Two sliding vanes part suction from pressure in the second stage of our oil-sealed vacuum pump. Both sit in one 13 mm slot that runs straight through a 125.9 mm rotor, and they point opposite ways. The grey iron bore round them is 166 mm, with its centre 20 mm from the rotor's axis, and the stage is 52 mm long between its end walls.

Two coil springs between the vanes' heels push them outward. Each is 7 mm across, 85 mm long when free, and gives 1.3 N/mm; I want 20 to 30 N from each all the way round. The room between the heels changes size twice a turn and must not trap oil.

The rotor turns at 320 r/min, day and night for years. A vane sees up to 1 bar across it, in oil at about 75 °C. With two in each pump, that makes 2,000 a year.

Grey iron wears well against an iron bore in oil, and a plain block of it can be milled, drilled and ground to size. The vane is 12.96 mm thick and 51.88 mm long, which leaves 0.04 mm in the slot and 0.12 mm between the end walls.

It is 77 mm deep. At full reach 40 mm stands out of the rotor and 37 mm stays guided. When both vanes stand level, 6.2 mm remains between their heels.

The tip has a 12 mm radius. A vane leans up to 16 degrees to the bore, and the arc covers 33 degrees each way, so an edge never scrapes.

Two pockets, 7.5 mm wide and 28 mm deep, hold the springs at 62 to 68 mm, for 22 to 30 N each.

A flute 10 mm wide and 3 mm deep in the trailing flank vents the room between the heels to the suction side. It stops 14 mm short of the tip, so the slot covers it near the sealing line.

The part in CadQuery (millimetres):

```python
"""Low vane."""

from math import sqrt
import cadquery as cq

LOW_L = 52
VANE_PLAY = 0.04
VANE_END_PLAY = 0.12
SLOT_T = 13
LOW_VANE_H = 77
VANE_TIP_R = 12
FLUTE_W = 10
FLUTE_DEPTH = 3
FLUTE_LAND = 14
LOW_FLUTES = (0,)
POCKET_D, POCKET_DEPTH = 7.5, 28
LOW_SPRINGS = (-14, 14)

height = LOW_VANE_H
length = LOW_L
springs = LOW_SPRINGS
flutes = LOW_FLUTES

half = (SLOT_T - VANE_PLAY) / 2
flank = height - VANE_TIP_R + sqrt(VANE_TIP_R**2 - half**2)
blade = (
    cq.Workplane("XY")
    .moveTo(0, -half)
    .lineTo(flank, -half)
    .threePointArc((height, 0), (flank, half))
    .lineTo(0, half)
    .close()
    .extrude((length - VANE_END_PLAY) / 2, both=True)
)

pockets = (
    cq.Workplane("YZ")
    .pushPoints([(0, z) for z in springs])
    .circle(POCKET_D / 2)
    .extrude(POCKET_DEPTH)
)
blade = blade.cut(pockets)

# Flutes vent the room between the heels to the suction side; the slot covers them within 80 degrees of the sealing line
vents = (
    cq.Workplane("XZ", origin=(0, half, 0))
    .pushPoints([(0, z) for z in flutes])
    .slot2D(2 * (height - FLUTE_LAND), FLUTE_W)
    .extrude(FLUTE_DEPTH)
)
blade = blade.cut(vents)

result = blade
```
